We need the foot of a hand throttle lever, 300 a year. It turns on an M10 bolt 14 mm above a flat steel lid; take that bolt's axis as datum. A friction washer 26 mm across bears on one face and a disc spring 20 mm across on the other, so the lever stays where it is put.

The lever swings 12° rearward from its forward position, and the lid itself must stop it at both ends. A cable running forward 100 mm above the bolt has to be pulled 21 mm over that swing. Its end fitting takes a 6 mm hole.

A 12 mm steel hand rod is welded on top and passes through a slot in a sheet cover, whose underside is 125 mm above the bolt. The rod ends 303 mm above the bolt, and someone will push it against the stops with 200 N. Expect dust and water.

The cable fixes the first point: 100 mm × sin 12° is 21 mm, so the 6 mm hole sits 100 mm above the pivot.

The stops are two heels on the plate's own lower edge, 25 mm ahead of and behind the bolt. The front one reaches 14 mm down and rests on the lid at the start. The rear one is cut to 9 mm and lands after 12°. No separate stop is needed, though a 200 N push puts 2.4 kN on the front heel and 2.7 kN on the rear one, which has swung in to 22.6 mm behind the bolt when it lands.

I laser-cut it from 10 mm S235, which has a broad edge for the rod's weld and flat faces for the washer and spring. Above the heels it narrows to 28 mm, where the push gives 44 MPa. The top ends at 113 mm, 12 mm under the cover. The pivot hole is 10.2 mm, a loose running fit on the bolt. Against the water, plate and rod are painted once they are welded. The pivot hole and the faces under washer and spring are masked, since paint there would wear away and slacken the spring.

CAD program (CadQuery, mm):

```python
"""Throttle plate. The bolt's axis is z, x points forward and y up; CASE_TOP, LID_TOP and LEVER_Z are heights in the machine."""

from math import cos, radians, sin
import cadquery as cq

PLATE, GASKET = 10, 1
CASE_TOP = 644
LID_THICK = 6
LID_TOP = CASE_TOP + GASKET + LID_THICK
LEVER_Z = LID_TOP + 14
LEVER_SWING = 12
THROTTLE_ARM = 100  # pulls 21 of cable

THROTTLE_PLATE_TOP = THROTTLE_ARM + 13


def lever_plate(top):
    drop, swing = LEVER_Z - LID_TOP, radians(LEVER_SWING)
    return (
        cq.Workplane("XY")
        .polyline([(-25, (25 * sin(swing) - drop) / cos(swing)), (25, -drop), (25, 0), (14, 14), (14, top),
                   (-14, top), (-14, 14), (-25, 0)])
        .close()
        .extrude(PLATE / 2, both=True)
        .edges("|Z").edges(">Y").fillet(3)
        .faces(">Z").workplane(origin=(0, 0, 0))
        .hole(10.2)
    )


plate = (
    lever_plate(THROTTLE_PLATE_TOP)
    .faces(">Z").workplane(origin=(0, 0, 0))
    .pushPoints([(4, THROTTLE_ARM)])
    .hole(6)
)

result = plate
```
